This is the moving half of a drone arm's folding joint. The datum is the arm's axis at the face where the halves meet: x outboard, y across, z up.

The fixed half has two lugs, 36 mm apart inside, with a vertical 6 mm pin at x -9, y -22. Its half-round tongue, bored 30.2 mm along the arm's axis to clear the tube and leads, fills the positive-y side out to x 31, and its flat at y 0 is the open stop. A hand collar squeezes tongue and arm half together on a shared cone, 42 mm across at x 8.5 and narrowing outboard by 1 in 8 on diameter. The collar's M39 x 2 thread runs on your half, beyond the tongue. The arm is a 30 x 27 mm carbon tube starting at x 2. Two 4.5 mm leads and a 2 mm one pass through and bend as the arm folds 112°. The rotor, at x 365.5, lifts with up to 116 N. Expect rain and crop chemicals. We need 3,000 a year.

The rotor's 116 N acts 374.5 mm from the pin, which makes 43 N m. At 3,000 a year the part is moulded in PA6-GF30. The pin bore is then finished and the thread turned.

The knuckle is a barrel on a spine, with a 5 mm web at top and bottom. The webs' centres are 30.6 mm apart, so if the pin took all the bending, each web would see 1.4 kN, or 47 MPa on the bore. Moist nylon breaks near 110 MPa, and the cone relieves the pin. Both webs run on into the shell as gussets, so the 4.5 mm flange is not left to bend.

The shell is the cone's other half, with a flat at y 0. Beyond the tongue it closes to a full ring, where a 3 mm groove gives the thread a clean run-out. The tube is glued in over 44 mm, centred by four lands and secured by a 4 mm cross pin. The bore flares at its inner end, so the leads do not bend over a sharp corner.

The model, in build123d:

```python
"""Arm hinge."""

import math
from build123d import *

DRAFT = 0.6
LEAD_IN = 0.8
LUG_IN = 18
FOLD_PIN = (-9, -22)
KNUCKLE_R = 7.5
KNUCKLE_PLAY = 0.2
PIN_D = 6
PIN_PLAY = 0.05
LOCK_D, LOCK_PITCH = 39, 2
CONE_D, CONE_X, CONE_TAPER, CONE_LEAD = 42, 8.5, 1 / 8, 2  # the lock's cone; its lead-ins slope at 30 degrees
TONGUE_L = 31
SPIGOT_L = 46
FLANGE_T = 4.5
RELIEF_X, RELIEF_W, RELIEF_D = TONGUE_L + 0.5, 3, LOCK_D - 1.3 * LOCK_PITCH  # the lock's thread runs out into this groove
SHELL_WAIST = (14, 22)  # between these the arm's shell is thinned, to mould sound
WEB_T, SPINE_T, INNER_WEBS, GUSSET_Y = 5, 4.4, (-7, 0, 7), -6  # of the knuckle
TUBE_PIN_X = 40
TUBE_D, TUBE_WALL = 30, 1.5
BOND_PLAY = 0.1


def lean(height, draft=DRAFT):
    return abs(height) * math.tan(math.radians(draft))


def spun(points, angle):
    return [tuple(Vector(*p).rotate(Axis.Z, angle))[:2] for p in points]


def oblong(x0, x1, y0, y1):
    return [(x0, y0), (x1, y0), (x1, y1), (x0, y1)]


def inset(points, by):
    """The outline with every side moved inward."""
    ring = [Vector(*p) for p in points]
    turn = math.copysign(1, sum(a.cross(b).Z for a, b in zip(ring, ring[1:] + ring[:1])))
    moved = []
    for a, b, c in zip(ring[-1:] + ring[:-1], ring, ring[1:] + ring[:1]):
        m, n = (Vector(0, 0, turn).cross(side.normalized()) for side in (b - a, c - b))
        corner = b + (m + n) * (by / (1 + m.dot(n)))
        moved.append((corner.X, corner.Y))
    return moved


def profile(points, radius=0, on=Plane.XY, at=0):
    """A sketch of the outline with rounded corners, on a plane at a height."""
    with BuildSketch() as sketch:
        Polygon(*points, align=None)
        if radius:
            fillet(sketch.vertices(), radius)
    return on.offset(at) * sketch.sketch


def prism(points, start, end, draft=0, radius=0, on=Plane.XY, mode=Mode.ADD):
    """Extrudes an outline from start to end; with draft it narrows on the way."""
    if not draft:
        return extrude(profile(points, radius, on, start), amount=abs(end - start), dir=on.z_dir * (end - start), mode=mode)
    step = lean(end - start, draft)
    far = profile(inset(points, step), radius and max(radius - step, 0.2), on, end)
    return loft([profile(points, radius, on, start).face(), far.face()], ruled=True, mode=mode)


def wedge(points, reach, draft=DRAFT, radius=0, on=Plane.XY, at=0, mode=Mode.ADD):
    """Extrudes an outline both ways from a parting line, with draft; a cut widens on the way."""
    step = lean(reach, draft) * (-1 if mode == Mode.SUBTRACT else 1)
    ends = [profile(inset(points, step), radius and max(radius - step, 0.2), on, at + way * reach).face() for way in (-1, 1)]
    return loft([ends[0], profile(points, radius, on, at).face(), ends[1]], ruled=True, mode=mode)


def turned(points, on=Plane.XY, mode=Mode.ADD):
    """Revolves (radius, height) points about the plane's normal."""
    side = Plane(on.origin, x_dir=on.x_dir, z_dir=-on.y_dir)
    return revolve(profile(points, on=side), Axis(on.origin, on.z_dir), mode=mode)


def rounds(spots, d, start, end, draft=0, on=Plane.XY, mode=Mode.ADD):
    """Round bosses or pins at the spots, from start to end."""
    way = on.z_dir * math.copysign(1, end - start)
    with Locations(*[Plane(on.from_local_coords((u, v, start)), x_dir=on.x_dir, z_dir=way) for u, v in spots]):
        if draft:
            return Cone(d / 2, d / 2 - lean(end - start, draft), abs(end - start), align=UPRIGHT, mode=mode)
        return Cylinder(d / 2, abs(end - start), align=UPRIGHT, mode=mode)


def holes(spots, d, start, end, draft=0, on=Plane.XY):
    return rounds(spots, d, start, end, draft, on, Mode.SUBTRACT)


UPRIGHT = (Align.CENTER, Align.CENTER, Align.MIN)
CENTRE = [(0, 0)]
ALONG_X = Plane.YZ  # u = y, v = z, height = x
ALONG_Y = Plane.XZ  # u = x, v = z, height = -y
CUT, KEEP, ASIDE = Mode.SUBTRACT, Mode.INTERSECT, Mode.PRIVATE
QUARTERS = range(0, 360, 90)


def lands(flat, width, start, end):
    """Leaves four strips without draft in the socket that is being cut, for the tube to bear on."""
    for a in QUARTERS:
        prism(spun(oblong(flat, flat + 2, -width / 2, width / 2), a), start, end, on=ALONG_X, mode=CUT)


def cone_radius(x):
    return (CONE_D - CONE_TAPER * (x - CONE_X)) / 2


def lock_cone(start):
    """The root's tongue and the arm's shell are the halves of this cone. The collar wedges them together, flat on flat, and its slope is too low to work loose."""
    bevel = TONGUE_L - CONE_LEAD
    return [(0, start), (CONE_D / 2, start), (CONE_D / 2, CONE_X), (cone_radius(bevel), bevel), (cone_radius(bevel) - lean(CONE_LEAD, 30), TONGUE_L), (0, TONGUE_L)]


def bond_socket():
    """Four lands centre the arm tube, and the glue fills the draft between them."""
    with BuildPart(mode=ASIDE) as socket:
        rounds(CENTRE, TUBE_D + BOND_PLAY + 0.1, 2, SPIGOT_L, draft=-0.55, on=ALONG_X)
        lands((TUBE_D + BOND_PLAY) / 2, 10, 2, SPIGOT_L)
        rounds(CENTRE, TUBE_D + BOND_PLAY + 2 * LEAD_IN, SPIGOT_L, SPIGOT_L - 2, draft=25, on=ALONG_X)
    return socket.part


drilled = True

px, py = FOLD_PIN
high, way, r = LUG_IN - KNUCKLE_PLAY, TUBE_D / 2 - TUBE_WALL, LOCK_D / 2
waist, band = SHELL_WAIST
gusset = [(px, py - KNUCKLE_R), (1.5, py - KNUCKLE_R), (1.5, GUSSET_Y), (-1, GUSSET_Y), (px - 5.2, py + 5.2), (px - 5.2, py)]
with BuildPart() as hinge:
    turned([(0, 0), (r, 0), (r, SPIGOT_L - 1), (r - 1, SPIGOT_L), (0, SPIGOT_L)], ALONG_X)
    turned(lock_cone(0), ALONG_X)
    turned([(r, waist + 2), (r + 2, waist), (r + 2, band + 2), (r, band)], ALONG_X, mode=CUT)
    # Room for the root's tongue, whose flats are the open stop
    prism(oblong(-1, RELIEF_X, -25, 25), 0, -25, draft=-DRAFT, on=ALONG_Y, mode=CUT)
    prism(oblong(-1, FLANGE_T, -high, high), 0, -py + KNUCKLE_R, draft=DRAFT, on=ALONG_Y)
    prism([(-5, py - 10), (0.1, py - 10), (0, py), (0.45, 21), (-5, 21)], -30, 30, mode=CUT)
    # Knuckle: a barrel on a spine of its full height. The outer webs run on into the shell, so that the flange is not bent
    with BuildPart():
        rounds([FOLD_PIN], 2 * KNUCKLE_R - 3, -high, high)
        wedge(oblong(px, 1.5, py - SPINE_T / 2, py + SPINE_T / 2), high)
        wedge(oblong(-20, 5, -high, high), 20, on=ALONG_Y, at=-py, mode=KEEP)
    webs = [(side * (high - WEB_T / 2), WEB_T / 2, gusset) for side in (1, -1)] + [(z, 1.6, oblong(px, 1.5, py - KNUCKLE_R, py + KNUCKLE_R - 1.5)) for z in INNER_WEBS]
    for z, half, outline in webs:
        with BuildPart():
            prism(outline, z - half, z + half)
            rounds([FOLD_PIN], 2 * KNUCKLE_R - 0.2, z - half, z + half)
            wedge(oblong(-20, 5, z - half, z + half), 20, on=ALONG_Y, at=-py, mode=KEEP)
    # The way for the leads flares where they bend over it
    turned([(0, 2 * px), (way + 1.3 + lean(2 * px), 2 * px), (way + 1.3, 0), (way + 0.4, 0.6), (way, 1.5), (way + 0.02, 2), (0, 2)], ALONG_X, mode=CUT)
    add(bond_socket(), mode=CUT)
    if drilled:
        turned(oblong(RELIEF_D / 2, r + 1, RELIEF_X, RELIEF_X + RELIEF_W), ALONG_X, mode=CUT)
        holes([FOLD_PIN], PIN_D + PIN_PLAY, -high, high)
        holes([(TUBE_PIN_X, 0)], 4, -LOCK_D, LOCK_D)
    else:
        for side in (1, -1):
            holes([FOLD_PIN], PIN_D - 0.2, side * high, 0, draft=DRAFT)

result = hinge.part
```
